- A rain cover for the lower part of a camera drive's housing, put on before the arm below it.
- Datum: the housing's flat underside. The housing is eight-sided, 190 × 270 mm, with its corners at (±95, ±58) and (±43, ±135) mm rounded to 16 mm. Its lid overhangs by 2.5 mm from 53 mm up.
- Two hatches 1.5 mm thick lie on the underside, each with a hook pad 2 mm thick, its loop half included. The pads are 40 mm across the housing and 20 mm along it, with their middles 87 mm either side of the neck's axis along the housing's length. The loop halves are sewn to this cover.
- A drive neck 79 mm across comes down through the middle. An arm turns on it; the top of the arm's own rain cover is 13 mm below the datum.
- A cable plug 20 mm across leaves one narrow end, 38 mm up.
- Another cover takes over at 57 mm.
- 12 a year.

What limits this cover is the arm that turns close below it: the cloth must lie flat there and not sag. It is therefore held up by the two hook pads. Its underside is 4.5 mm below the housing, and a short cuff round the neck reaches 3 mm further. That leaves 5.5 mm of height to the arm's own cover.

The cover is 1 mm coated fabric, drawn over a form that follows the housing's eight sides. It leans outward as it rises: the outer face stands 3.5 mm off the housing at the bottom and 9 mm at the top, so the cloth clears the lid's overhang and slips on from below. The bottom edge is rounded to 7 mm.

The cuff leaves 2 mm round the neck. A 22 mm hole lets the plug through with 1 mm to spare all round; the plug goes in after the cover is on.

The model, in OpenSCAD:

```openscad
// Pan cover. z points up; the housing's underside, the brief's datum, is at z = -254.

$fn = 96;

COVER = 1.52;  // sheet of the hatches
CLOTH = 1;  // coated fabric
TAPE = [40, 20, 2];  // hook-and-loop pad
NECK_D = 79;
HOUSING_CORNERS = [[95, 58], [43, 135]];
HOUSING_ROUND = 16;
TUB_BOTTOM = -254;
SOCKET_Z = -216;
SOCKET_THREAD = 20;
PLUG_BEND = 22;
PAN_COVER_TOP = -197;

PAN_COVER_FLOOR = TUB_BOTTOM - COVER - TAPE[2] - CLOTH;
PAN_COVER_EASE = [3.5, 9];  // it stands off the housing by this, below and above

// Centres of the housing's corner rounds, in the quadrant +x +y
slant = atan2(HOUSING_CORNERS[0][0] - HOUSING_CORNERS[1][0],
              HOUSING_CORNERS[1][1] - HOUSING_CORNERS[0][1]);
ROUND_CENTRES = [
    HOUSING_CORNERS[0] - HOUSING_ROUND * [1, tan(slant / 2)],
    HOUSING_CORNERS[1] - HOUSING_ROUND * [tan((90 - slant) / 2), 1]
];

// A quarter turn of the leaning side and its rounded foot, about a corner's centre
module corner_post(wall, over) {
    low = HOUSING_ROUND + PAN_COVER_EASE[0] - wall;
    high = HOUSING_ROUND + PAN_COVER_EASE[1] - wall;
    floor_z = PAN_COVER_FLOOR + wall;
    foot = 7 - wall;
    lean = atan2(high - low, PAN_COVER_TOP - floor_z);
    foot_x = low - foot * tan((90 - lean) / 2);
    steps = 8;

    rotate_extrude(angle = 90)
        polygon([
            [0, floor_z],
            for (i = [0:steps])
                let (a = -90 + (90 - lean) * i / steps)
                [foot_x + foot * cos(a), floor_z + foot + foot * sin(a)],
            [high, PAN_COVER_TOP],
            if (over > 0) [high, PAN_COVER_TOP + over],
            [0, PAN_COVER_TOP + over]
        ]);
}

// over: how far the form runs on past the cloth's open ends
module pan_cover_form(wall, over = 0) {
    hull()
        for (c = ROUND_CENTRES, mx = [0, 1], my = [0, 1])
            mirror([mx, 0, 0])
                mirror([0, my, 0])
                    translate([c[0], c[1], 0])
                        corner_post(wall, over);
    // cuff round the pan drive
    translate([0, 0, PAN_COVER_FLOOR - 3 - over])
        cylinder(r = NECK_D / 2 + 3 - wall, h = 3 + 5 + over);
}

difference() {
    pan_cover_form(0);
    pan_cover_form(CLOTH, over = 10);

    // Opening for the socket
    translate([0, -HOUSING_CORNERS[1][1], SOCKET_Z])
        rotate([90, 0, 0])
            cylinder(r = SOCKET_THREAD / 2 + 1, h = PLUG_BEND);
}
```
